- The structural floor of a centrifuge's lid, and the barrier that stops rotor fragments going upward.
- Datum: the chamber's axis; x across, y to the rear.
- Must cover the guard cylinder's bore, 470 mm across.
- Room: x ±241, y −237 to 273, inside the lid's skin.
- Carries from below, all on M4 screws: two lock strikers at (±180, −207), screws 13.5 mm to each side; two hinge leaves at (±138, 246), screws 16 mm to each side; two gas-spring brackets at (±181, 191), screws 13 mm ahead and behind.
- Two M4 grip screws pass up through it at (−95, −228) and (191, −228).
- A sight glass 24 mm across passes at the centre.
- Loads: a lost bucket has 1.3 kg and 64 m/s, mostly sideways; gas springs push 150 N each; a 300 N pull at the grip.
- At most 9 kg, or the springs no longer balance the lid. 600 a year.

Stopping fragments wants thickness and the springs want it light, so the weight limit settles it. The plate is 482 × 509 mm. In steel, 4 mm weighs 7.7 kg and 5 mm would weigh 9.6, over the limit. So it is 4 mm S235, which stretches a long way before it tears. Whether it stops a fragment has to be tested.

The outline is a plain rectangle, x ±241 and y −236 to 273. It covers the guard's bore on every side, by just 1 mm at the front, where the skin curves in.

It is cut flat by laser and needs no bends. Twelve holes are tapped M4 for strikers, hinges and brackets. The plate gives them 4 mm of thread, one full diameter, so no loose nuts are shut up inside the lid. The grip's screws pass through 4.5 mm holes, and the sight glass through one of 25 mm.

The model, in OpenSCAD:

```openscad
// Lid plate. The origin is the middle of the housing, at the plate's underside; the chamber's axis, the brief's datum, is at (CX, CY).

$fn = 96;

REAR = 310;
PANEL = 2;
PLATE = 4;
BACK = REAR - PANEL;
LID_X = [-152, 330];
FASCIA_X = 137;
CX = 89;
CY = 35;
LID_FRONT = -201;
HINGE_Y = 306;
HINGE_X = [CX - 138, CX + 138];
LID_LEAF = 25;
LEAF_SCREWS = [for (x = HINGE_X, u = [-16, 16]) [x + u, HINGE_Y - LID_LEAF]];
GRIP_SCREWS = [for (u = [-143, 143]) [FASCIA_X + u, -193]];
GLASS_D = 24;
LOCK_X = [CX - 180, CX + 180];
LOCK_Y = -172;
STRIKER_SCREW = 13.5;
STRUT_X = [CX - 181, CX + 181];
BRACKET_SCREW = 13;
STRUT_TOP_Y = 226;
BRACKET_SCREWS = [for (x = STRUT_X, v = [-BRACKET_SCREW, BRACKET_SCREW]) [x, STRUT_TOP_Y + v]];
STRIKER_SCREWS = [for (x = LOCK_X, way = [-1, 1]) [x + way * STRIKER_SCREW, LOCK_Y]];
eps = 0.01;

// A box between two values on each axis.
module block(x, y, z) {
    translate([x[0], y[0], z[0]])
        cube([x[1] - x[0], y[1] - y[0], z[1] - z[0]]);
}

module bores(d, places, z0, z1) {
    for (p = places)
        translate([p[0], p[1], z0])
            cylinder(d = d, h = z1 - z0);
}

difference() {
    block(LID_X, [LID_FRONT, BACK], [0, PLATE]);
    bores(GLASS_D + 1, [[CX, CY]], -eps, PLATE + eps);
    bores(4.5, GRIP_SCREWS, -eps, PLATE + eps);
    bores(4, concat(STRIKER_SCREWS, LEAF_SCREWS, BRACKET_SCREWS), -eps, PLATE + eps);
}
```
